- Drive shaft and gear of an external gear pump: 15.5 cm³ a turn, 1450 rpm, 160 bar, at most 56 Nm. 300 a year.
- Datum: middle of the teeth, z towards the motor.
- Partner: a gear with the same teeth, 31.4 away.
- Chamber: 36.56 across. Floating bronze blocks, pushed fully apart, leave 30.2 between their faces; 0.12 to 0.28 of end play is wanted.
- Bearings: PTFE-lined bushes of 18 bore, from 16.05 to 36.05 on both sides.
- Shaft seal for 18, between z 51 and 58.
- Coupling hub: taper 1:8, 17.2 across at z 64.1, 22 long and narrowing upward. Woodruff key 4 x 6.5, centred at z 75.1, top 9.6 from the axis. An M12x1.5 nut draws the hub on.
- The shaft must end below z 100.
- Lubrication: the pumped mineral oil, 5 to 60 °C.

Twelve teeth of module 2.5, 36.5 over the tips and 30 wide, deliver 2π × 30 × (18.25² - 15.7² - 7.38²/12) = 15.5 cm³ a turn. So few teeth would be undercut by the hob; a profile shift of 0.3 prevents it. The tips clear the chamber by 0.03.

Gear and shaft are one piece of 16MnCr5, turned, hobbed, case hardened and ground. That gives hard flanks and journals over a tough core. The M12x1.5 thread is masked against carburising: its fine ridges would harden right through and could crack under the nut. Centre holes in both ends hold it true for grinding.

The journals are 17.96, and the upper one runs on to z 58 so that the seal has a ground surface. Their 0.8 root fillets end before the bushes begin.

The taper stops 1 short of the hub's, so the nut presses on the hub and not on the shaft. The key seat is the weakest place: the 11 mm circle left beside it would carry 56 Nm at 16 × 56,000 / (π × 11³) = 214 MPa.

The model, in build123d:

```python
"""Drive gear."""

from math import acos, cos, degrees, pi, radians, sin, tan
from build123d import *

M12F, M20F, M22F, M25F, M26F, M30F = ((d, 1.5) for d in (12, 20, 22, 25, 26, 30))
RUN_PLAY = 0.04
DRILL_POINT = 140
CENTRE_D = 4
CENTRE_ANGLE = 60
THREAD_CHAMFER = 1
THREAD_RELIEF_L = 3
THREAD_RELIEF_UNDER = 2.3
MODULE = 2.5
TEETH = 12
SHIFT = 0.3
PRESSURE_ANGLE = 20
GEAR_W = 30
GEAR_D = MODULE * (TEETH + 2 + 2 * SHIFT)
SIDE_PLAY = 0.05
JOURNAL_D = 18
BUSH_L = 22
GEAR_END, GEAR_CHAMFER, JOURNAL_FILLET = GEAR_W / 2 + BUSH_L - 1, 0.5, 0.8
PUMP_FLANGE_T = 20
PUMP_BODY_L = 2 * BUSH_L + GEAR_W + 4 * SIDE_PLAY
PUMP_MID_Z = -PUMP_FLANGE_T - PUMP_BODY_L / 2
TAPER_D, TAPER_Z, TAPER_L, TAPER, PUMP_SHAFT_END = 17.2, 7, 22, 1 / 8, 41
WOODRUFF_D = 16
WOODRUFF_W = 4
WOODRUFF_H = 6.5
WOODRUFF_TOP = 9.6
GAUGE_LINE, DRIVE_END = TAPER_Z - PUMP_MID_Z, PUMP_SHAFT_END - PUMP_MID_Z  # the drive gear's lengths count from the middle of its teeth
TAPER_START, TAPER_END = GAUGE_LINE - (JOURNAL_D - RUN_PLAY - TAPER_D) / TAPER, GAUGE_LINE + TAPER_L - 1
TAPER_END_D = TAPER_D - TAPER * (TAPER_END - GAUGE_LINE)
WOODRUFF_SEAT = (WOODRUFF_TOP + WOODRUFF_D / 2 - WOODRUFF_H, 0, GAUGE_LINE + TAPER_L / 2)
UP = (Align.CENTER, Align.CENTER, Align.MIN)
CUT = Mode.SUBTRACT
PX = (1, 0, 0)
PY = (0, 1, 0)


def facing(at, way, x=None):
    """A place whose z points along way."""
    return Location(Plane(at, x_dir=x or (PY if way[0] else PX), z_dir=way))


def polar(r, angle):
    return r * cos(radians(angle)), r * sin(radians(angle))


def rod(d, z0, z1, mode=Mode.ADD):
    with Locations((0, 0, min(z0, z1))):
        Cylinder(d / 2, abs(z1 - z0), align=UP, mode=mode)


def cone(d0, d1, z0, z1, mode=Mode.ADD):
    (z0, d0), (z1, d1) = sorted(((z0, d0), (z1, d1)))
    with Locations((0, 0, z0)):
        Cone(d0 / 2, d1 / 2, z1 - z0, align=UP, mode=mode)


def point_length(d, angle=DRILL_POINT):
    return d / 2 / tan(radians(angle / 2))


def centre_holes(z0, z1):
    for z, way in ((z0, 1), (z1, -1)):
        cone(CENTRE_D, 0, z, z + way * point_length(CENTRE_D, CENTRE_ANGLE), CUT)


def circles_at(part, z, d=None):
    """The round edges at a height, or only that of diameter d."""
    return [e for e in part.edges().filter_by(GeomType.CIRCLE) if abs(e.arc_center.Z - z) < 1e-3 and (d is None or abs(2 * e.radius - d) < 1e-3)]


def gear_outline():
    """Involute teeth, one of them on +x, with the hob's round root between them."""
    alpha = radians(PRESSURE_ANGLE)
    base, tip = MODULE * TEETH / 2 * cos(alpha), GEAR_D / 2
    root, step = tip - 2.25 * MODULE, 360 / TEETH

    def half_tooth(r):
        roll = acos(base / r)
        return degrees((pi / 2 + 2 * SHIFT * tan(alpha)) / TEETH + tan(alpha) - alpha - tan(roll) + roll)

    radii = [base + (tip - base) * (k / 5) ** 1.5 for k in range(6)]
    with BuildSketch() as outline:
        with BuildLine():
            for k in range(TEETH):
                middle = k * step
                flanks = [[polar(r, middle + side * half_tooth(r)) for r in radii] for side in (-1, 1)]
                for side, flank in zip((-1, 1), flanks):
                    Spline(*flank)
                    TangentArc(flank[0], polar(root, middle + side * 0.43 * step), tangent=-Vector(flank[0]))
                ThreePointArc(flanks[0][-1], polar(tip, middle), flanks[1][-1])
                ThreePointArc(*(polar(root, middle + share * step) for share in (0.43, 0.5, 0.57)))
        make_face()
    return outline.sketch


def journal_roots(gear):
    return [e for e in gear.edges().filter_by(GeomType.CIRCLE) if e.is_closed and abs(e.arc_center.Z) < GEAR_W / 2 + 1]


with BuildPart() as p:
    rod(JOURNAL_D - RUN_PLAY, -GEAR_END, TAPER_START)
    chamfer(circles_at(p, -GEAR_END), GEAR_CHAMFER)
    cone(JOURNAL_D - RUN_PLAY, TAPER_END_D, TAPER_START, TAPER_END)  # group 2 shaft, taper 1 in 8
    rod(M12F[0] - THREAD_RELIEF_UNDER, TAPER_END, TAPER_END + THREAD_RELIEF_L)
    rod(M12F[0], TAPER_END + THREAD_RELIEF_L, DRIVE_END)
    chamfer(circles_at(p, DRIVE_END), THREAD_CHAMFER)
    extrude(gear_outline(), GEAR_W / 2, both=True)
    fillet(journal_roots(p), JOURNAL_FILLET)
    centre_holes(-GEAR_END, DRIVE_END)
    with Locations(facing(WOODRUFF_SEAT, PY)):
        Cylinder(WOODRUFF_D / 2, WOODRUFF_W, mode=CUT)

result = p.part
```
